A small unmanned aircraft needs a cross frame behind its battery, 100 a year. The frame stands inside a formed shell, about 170 mm wide and 215 mm deep here; the hatch's rim reaches 4.65 mm below the deck.

Sizes run from the centre line and the ground plane. In front, the battery tray brings two tabs, 16 × 3 mm, at 22 mm each side, with their undersides at height 46; at touchdown they press down with 160 N together. Behind, two side plates, 3 mm thick with inner faces 38 mm out, bring tabs 16 mm high at heights 128 and 180. Longerons 9 mm wide pass each flank at height 156. The shell's halves meet at height 160, the chine; strips 1 mm thick, bonded behind this seam, reach about 10 mm below and above it. Two 4 mm battery leads cross at height 216, 28 mm to the right, and must lift out with the pack. A hatch bracket is glued on behind, mostly above height 184. Leads and air pass through.

The frame ties tray, side plates, longerons and shell together, so it is mostly slots and notches in one plane. Laser-cut 3 mm plywood suits that: it bonds well, and a new outline needs no tool. Varnish keeps damp out, except where it is glued.

The outline stays 0.15 mm inside the shell for adhesive, and the slots are 0.15 mm larger than their tabs. Each tray tab carries 80 N on 16 × 3 mm, only 1.7 MPa. Two windows in the middle, 56 mm wide, and one of 24 × 54 mm on each flank save mass and let leads and air through.

The top is cut down to height 213 to pass under the hatch's rim. This leaves the notch for the battery leads only 3 mm deep and about 12.7 mm wide, open at the top. The leads run just above it and may sag into it; a closed hole would trap them when the pack comes out.

CAD program (build123d, mm):

```python
"""Battery frame. The battery's lead passes over a shallow open notch, so that it lifts out with the pack."""

import math
from bisect import bisect
from build123d import *

SIDES = (1, -1)  # right, left
PLY, BOND = 3, 0.15  # plywood, bond line
SHELL = 1.45
CHINE_Z, NOSE_DROP, DROP_END, HULL_END = 160, 12, 120, 1232
HULL = [(0, 0, 0, 148, 148, 148), (10, 19, 12, 165, 170, 110), (40, 38, 26, 183, 191, 69), (120, 63, 42, 206, 214, 25),
        (230, 81, 49, 221, 228, 11), (360, 89, 48, 222, 228, 13), (480, 85, 45, 217, 222, 25), (600, 73, 42, 210, 215, 48),
        (720, 59, 37, 204, 209, 76), (870, 50, 30, 197, 202, 99), (1020, 44, 24, 190, 195, 109), (1130, 38, 21, 183, 187, 112),
        (HULL_END, 32, 18, 175, 178, 114)]
BELLY_FULLNESS, BELLY_DRAFT, CREASE_BLEND, RIM_GAP = 2.8, 0.12, 5, 0.1  # the flanks leave a raised tool with 3 degrees and more
HATCH = [(88, 27), (130, 37), (172, 43.5), (230, 44), (360, 43)]
HATCH_RIM, SEAL, SEAL_SQUEEZE = (5, 4, 1.2), 3, 1  # the rim's lap, its ledge and the ledge's thickness
BAY_X = 171
BATTERY_X = 308
STRIP_T = 1
STRIP_LAP = 10
LONGERON_W = 9
LONGERON_Z = 155.8
PLATE_Y = 38
PLATE_TABS = (128, 180)
TAB = 16
TRAY_Z = 46
TAB_Y = 22
PACK_PLUG_AT = (338, 28, 184)


def steps(start, end, count):
    return [start + (end - start) * k / count for k in range(count + 1)]


def curve(points):
    return Edge.make_spline([Vector(p) for p in points], parameters=list(range(len(points))))


def closed(*edges):
    """A wire through these edges in turn, with straight lines across the gaps."""
    links = [(a @ 1, b @ 0) for a, b in zip(edges, edges[1:] + edges[:1])]
    return Wire([e for edge, (a, b) in zip(edges, links) for e in ([edge, Edge.make_line(a, b)] if (a - b).length > 1e-4 else [edge])])


def fair(knots, values):
    """The natural cubic spline through these values: a draughtsman's batten."""
    n, h = len(knots), [b - a for a, b in zip(knots, knots[1:])]
    pivot, load, bend = [1.0] * n, [0.0] * n, [0.0] * n
    for i in range(1, n - 1):
        carry = h[i - 1] / pivot[i - 1] if i > 1 else 0
        pivot[i] = 2 * (h[i - 1] + h[i]) - carry * h[i - 1]
        load[i] = 6 * ((values[i + 1] - values[i]) / h[i] - (values[i] - values[i - 1]) / h[i - 1]) - carry * load[i - 1]
    for i in range(n - 2, 0, -1):
        bend[i] = (load[i] - h[i] * bend[i + 1]) / pivot[i]

    def at(s):
        i = min(max(bisect(knots, s) - 1, 0), n - 2)
        b = (s - knots[i]) / h[i]
        return (1 - b) * values[i] + b * values[i + 1] + (((1 - b) ** 3 - 1 + b) * bend[i] + (b ** 3 - b) * bend[i + 1]) * h[i] ** 2 / 6
    return at


BATTENS = [fair([math.sqrt(row[0]) for row in HULL], [row[k] for row in HULL]) for k in range(1, 6)]


def chine_z(x):
    return CHINE_Z - NOSE_DROP * max(1 - x / DROP_END, 0) ** 2


def belly(x, u):
    """A point under the chine; u runs from -1 at the left chine over the keel to 1."""
    width, _, _, _, keel = (batten(math.sqrt(x)) for batten in BATTENS)
    across, down = math.sin(u * math.pi / 2), math.cos(u * math.pi / 2)
    r = (abs(across) ** BELLY_FULLNESS + abs(down) ** BELLY_FULLNESS) ** (-1 / BELLY_FULLNESS)
    return x, width * r * across * (1 - BELLY_DRAFT * r * down), chine_z(x) - (chine_z(x) - keel) * r * down


def deck(x, u):
    """A point over the chine; u runs from the crown (0) over the deck (to -1), the crease and the right facet (to -3); to the left it is positive."""
    width, half, edge, crown, _ = (batten(math.sqrt(x)) for batten in BATTENS)
    rim, t = chine_z(x) + RIM_GAP * min(x, 1), abs(u)
    blend = CREASE_BLEND * half / math.hypot(half, 2 * CREASE_BLEND)
    share, down = 1 - blend / half, blend / math.hypot(width - half, edge - rim)
    a = (half * share, crown - (crown - edge) * share / (2 - share))
    b = (half + (width - half) * down, edge + (rim - edge) * down)
    if t <= 1:
        y, z = a[0] * t, crown + (a[1] - crown) * t * t
    elif t <= 2:
        y, z = ((2 - t) ** 2 * p + 2 * (2 - t) * (t - 1) * c + (t - 1) ** 2 * q for p, c, q in zip(a, (half, edge), b))
    else:
        y, z = (p + (q - p) * (t - 2) for p, q in zip(b, (width, rim)))
    return x, -math.copysign(y, u), z


def inset(surface, x, u, wall):
    """The point at station x that lies one wall inside the surface (outside, if negative)."""
    source = max(x - wall, 0.01) if x < 20 else x
    for _ in range(8 if wall else 0):
        point = Vector(surface(source, u))
        along, across = Vector(surface(source * 1.0001, u)) - point, Vector(surface(source, u + 1e-5)) - Vector(surface(source, u - 1e-5))
        normal = along.normalized().cross(across.normalized()).normalized()
        if abs(source + wall * normal.X - x) < 1e-4:
            break
        source = x - wall * normal.X
    return Vector(x, *tuple(point + normal * wall)[1:]) if wall else Vector(surface(x, u))


def hull_z(x, y, wall=0.0, surface=deck):
    """Height of the deck, or of the belly, at this place."""
    low, high = 0, 3 if surface is deck else 1
    for _ in range(20):
        u = (low + high) / 2
        low, high = (u, high) if abs(inset(surface, x, u, wall).Y) < abs(y) else (low, u)
    return inset(surface, x, u, wall).Z


def belly_edges(x, wall, reach=1):
    return [curve([inset(belly, x, u, wall) for u in steps(-reach, reach, 20)])]


def deck_edges(x, wall, reach=3):
    knots = (-reach, -2, -1, 1, 2, reach)
    return [curve([inset(deck, x, u, wall) for u in steps(a, b, 4)]) for a, b in zip(knots, knots[1:])]


def hull_outline(x, wall):
    """The whole section, with its corners at the chine clipped."""
    return closed(*belly_edges(x, wall, 0.985), *deck_edges(x, wall, 2.92))


LEDGE_DEPTH = SHELL + SEAL - SEAL_SQUEEZE  # under the deck, of the face that carries the hatch's seal
RIM_DEPTH = LEDGE_DEPTH + HATCH_RIM[2]


def inside_strip(x, down):
    """Half width inside the chine strips and their bond line, so far under the chine."""
    return inset(belly, x, 1 - down / (chine_z(x) - BATTENS[-1](math.sqrt(x))) / (math.pi / 2), SHELL + STRIP_T + 2 * BOND).Y


def longeron_y(x):
    """Outer edge of the longerons."""
    return inside_strip(x, CHINE_Z - LONGERON_Z) - 0.05


def shelf_slots(z):
    return [(side * TAB_Y, z + PLY / 2, TAB, PLY) for side in SIDES]


PLATE_SLOTS = [(side * (PLATE_Y + PLY / 2), z, PLY, TAB) for side in SIDES for z in PLATE_TABS]


def under_rim(x):
    """Cuts a frame down to pass under the hatch's rim."""
    return 0, round(hull_z(x, HATCH[3][1] + HATCH_RIM[0], RIM_DEPTH + 0.5), 1) + 20, 200, 40


x = BATTERY_X
windows = [(0, 153, 56, 60), (0, 82, 56, 46), (PACK_PLUG_AT[1], 224, 14, 28)] + [(side * 61, 122, 24, 54) for side in SIDES]
slots = shelf_slots(TRAY_Z) + PLATE_SLOTS + [under_rim(BATTERY_X)]
holes = ()

station = x if x < 400 else x + PLY
bond = BOND if x > BAY_X else 0.04  # in the nose the hull draws away from the square-cut edge, and leaves a wedge for the adhesive
with BuildPart() as plate:
    extrude(Pos(-station, 0, 0) * Face(hull_outline(station, SHELL + bond)), amount=PLY, dir=(1, 0, 0))
    with BuildSketch(Plane.YZ):
        for y, z, width, height in windows:
            with Locations((y, z)):
                RectangleRounded(width, height, min(width, height, 30) * 0.4)
        for y, z, width, height in slots:
            with Locations((y, z)):
                Rectangle(width + BOND, height + BOND)
        for y, z, d in holes:
            with Locations((y, z)):
                Circle(d / 2)
        # notches for the chine strips and the longerons
        for y, z in ((inside_strip(station, STRIP_LAP) - 0.2, chine_z(x) - STRIP_LAP - 0.6), (longeron_y(station) - LONGERON_W - 0.2, LONGERON_Z)):
            with Locations([(side * (y + 15), z + 25) for side in SIDES]):
                Rectangle(30, 50)
    extrude(amount=PLY, mode=Mode.SUBTRACT)

result = plate.part
```
